The drone's rear cover is held down at its tail by two M4 x 20 screws driven from below. Please design the block that each screw pulls together: one block on the fixed firewall, one on the cover. I want a single shape for all four, so 240 a year.

The firewall's rear face and the cover former's front face are upright, parallel and 18.2 mm apart. The screw's axis runs vertically midway between them. A lower block belongs to the firewall and an upper one to the former; they meet on a level plane. The former's lower edge lies 1 mm above that plane. Each must stay clear of the wall it doesn't belong to, since the cover lifts off.

Air lifts the cover with about 10 N at each screw. The screw is undone at every battery change, so its thread must last. The head is 7.6 mm across.

One shape can serve above and below if it is simply turned over. Sintered PA12 makes 240 a year without a mould and is tough enough to be clamped often.

The block is 16 mm wide, 17 mm deep and 10 mm high, so a pair uses the whole 20 mm screw. The hole lies 9 mm from the glue face, which leaves 0.1 mm for glue. The other side reaches only 8 mm, 1.1 mm short of the opposite wall, and its corners are rounded to 5 mm.

A 4.5 mm hole runs through, widened to 5 mm for 6 mm from the outer face. In the upper block this takes a threaded M4 insert, and the screw pulls it against the 4 mm of nylon left below. In the lower block the 7.6 mm head covers the same recess.

The glue face is 16 x 10 mm, of which the former backs only 16 x 9 mm. 10 N at 9 mm puts about 0.3 MPa on the lower block's glue and 0.4 MPa on the upper one's.

The model, in FreeCAD:

```python
"""Cover block. z = 0 meets its partner, and the glue face looks to -y. Each pair is bonded while screwed together, with the cover shut; the upper one has the insert."""

import FreeCAD as App
import Part
from FreeCAD import Vector

COVER_BLOCK = (16, 17, 10)
COVER_BLOCK_REACH = 9
INSERT = (5, 6)

bottom = Vector(0, 0, -COVER_BLOCK[2])

block = Part.makeBox(*COVER_BLOCK, Vector(-COVER_BLOCK[0] / 2, -COVER_BLOCK_REACH, -COVER_BLOCK[2]))
back = COVER_BLOCK[1] - COVER_BLOCK_REACH
corners = [
    e for e in block.Edges
    if e.BoundBox.ZLength > COVER_BLOCK[2] / 2 and abs(e.CenterOfMass.y - back) < 1e-3
]
block = block.makeFillet(5, corners)
hole = Part.makeCylinder(2.25, COVER_BLOCK[2], bottom)
counterbore = Part.makeCylinder(INSERT[0] / 2, INSERT[1], bottom)
block = block.cut(hole.fuse(counterbore)).removeSplitter()

result = block
Part.show(result)
```
